A probe guard inside a refrigerator is held by one screw at the bottom of a bore. This lid hides the screw, keeps dirt out of the bore and comes off when a probe is replaced. Datum: the screw's axis; u right, v up, in mm.
- The lid lies in a recess 2 deep, u ±15.6, v −45.6 to 26.6, and must end flush with the front.
- It covers the 8.5 mm bore at (0, 0).
- It leaves a finger slot open, v −44 to −38.
- It may hold in a 16 mm round hole at (0, −17). The wall there is 2 thick, with 10 free behind it.
- Pulled off by a finger, without tools, and refitted many times.
- Damp air at +4 to +15 °C; wiped with detergent or 70% ethanol.
- Yearly need: 12,000.

It has to snap in and out repeatedly, so plate and catches are one moulding in polypropylene, which bends without cracking.

The plate is 30 × 64 × 2 mm. It fills the recess's depth and ends at v −38, the upper edge of the finger slot.

Behind it a ring of 15.8 mm centres in the 16 mm hole. Two arms are cut free along the ring's rim, each held at one end and with a barb at the other. The barbs stand 0.4 mm beyond the hole's edge and catch behind the 2 mm wall with 0.2 mm of play. The whole barb must pass the hole's edge, so an arm 1 mm thick bends 0.4 mm at the barb's near end, 4.8 mm from the arm's root. It strains by 1.5 × 1 × 0.4 / 4.8² = 2.6%, which polypropylene stands repeatedly. The barbs' catching faces slope, so a pull bends the arms inward.

The finger lifts the lower edge, 64 mm from the top edge on which the lid tips. The ring is only 43 mm from it, so the finger needs about two thirds of the barbs' force.

A finger couldn't get behind a plain edge there: it would lie flat on the recess's floor, which also ends at v −38. So the plate's rear has a notch for a fingernail, open at the lower edge: 20 mm wide, 3 mm high and 1 mm deep.

CAD program (FreeCAD, mm):

```python
"""Sensor cover."""

import math

import FreeCAD as App
import Part
from FreeCAD import Vector

WALL = 2
FLAP_HALF = 15
FLAP_ZS = (-38, 26)
FLAP_SNAP = (0, -17)
SNAP_D, SNAP_BEAD, SNAP_PLAY, SNAP_RETURN, SNAP_H, SNAP_WINDOW, SNAP_SLIT = 16, 0.4, 0.2, 0.3, 4, 9, 1.5
NOTCH_W, NOTCH_H, NOTCH_DEPTH = 20, 3, 1  # for a fingernail

Z_AXIS = Vector(0, 0, 1)


def rect(u0, u1, v0, v1, r, z, grow=0):
    """The outline of a rounded rectangle at height z."""
    u0, u1, v0, v1, r = u0 - grow, u1 + grow, v0 - grow, v1 + grow, r + grow
    return Part.Wire([
        Part.makeLine(Vector(u0 + r, v0, z), Vector(u1 - r, v0, z)),
        Part.makeCircle(r, Vector(u1 - r, v0 + r, z), Z_AXIS, 270, 360),
        Part.makeLine(Vector(u1, v0 + r, z), Vector(u1, v1 - r, z)),
        Part.makeCircle(r, Vector(u1 - r, v1 - r, z), Z_AXIS, 0, 90),
        Part.makeLine(Vector(u1 - r, v1, z), Vector(u0 + r, v1, z)),
        Part.makeCircle(r, Vector(u0 + r, v1 - r, z), Z_AXIS, 90, 180),
        Part.makeLine(Vector(u0, v1 - r, z), Vector(u0, v0 + r, z)),
        Part.makeCircle(r, Vector(u0 + r, v0 + r, z), Z_AXIS, 180, 270),
    ])


def spun(profile, start=0, angle=360):
    """Revolves a profile of (r, z) about z."""
    points = [Vector(r, 0, z) for r, z in profile]
    face = Part.Face(Part.makePolygon(points + points[:1]))
    return face.revolve(Vector(), Z_AXIS, angle).rotated(Vector(), Z_AXIS, start)


def snap_ring(grip, lead_out=0):
    """Below z = 0: it centres in a round hole. Two arms, cut free along its rim, spring their barbs behind a wall as thick as the grip"""
    r, ledge, half = SNAP_D / 2, -grip - SNAP_PLAY, SNAP_WINDOW / 2
    crest, tip = ledge - lead_out, ledge - SNAP_H
    barb = [(r - 0.5, ledge), (r - 0.1, ledge), (r + SNAP_BEAD, crest), (r + SNAP_BEAD, crest - 0.3), (r - 0.2, tip), (r - 0.5, tip)]
    window = Part.makeBox(SNAP_D, SNAP_WINDOW, -ledge, Vector(0, -half, ledge))
    slit = Part.makeBox(SNAP_D, SNAP_SLIT, -tip, Vector(0, half - SNAP_SLIT, tip))
    # starting at 32 degrees puts the seam of the round faces inside a slit
    ring = spun([(r - 1.1, 0), (r - 0.1, 0), (r - 0.1, ledge), (r - 0.2, tip), (r - 1, tip)], 32)
    for side in (0, 180):
        ring = ring.fuse(spun(barb, side, 30))
        ring = ring.cut(window.rotated(Vector(), Z_AXIS, side))
        ring = ring.cut(slit.rotated(Vector(), Z_AXIS, side))
    return ring.removeSplitter()


draft = WALL * math.tan(math.radians(2))
flap = Part.makeLoft([
    rect(-FLAP_HALF, FLAP_HALF, *FLAP_ZS, 4, 0),
    rect(-FLAP_HALF, FLAP_HALF, *FLAP_ZS, 4, WALL, -draft),
], True, True)
snap = snap_ring(WALL, SNAP_RETURN).translated(Vector(*FLAP_SNAP, 0))
# 1 mm longer and deeper, so that it cuts clear through the lower edge and the rear
notch = Part.makeBox(NOTCH_W, NOTCH_H + 1, NOTCH_DEPTH + 1, Vector(-NOTCH_W / 2, FLAP_ZS[0] - 1, -1))

result = flap.cut(notch).fuse(snap).removeSplitter()
Part.show(result)
```
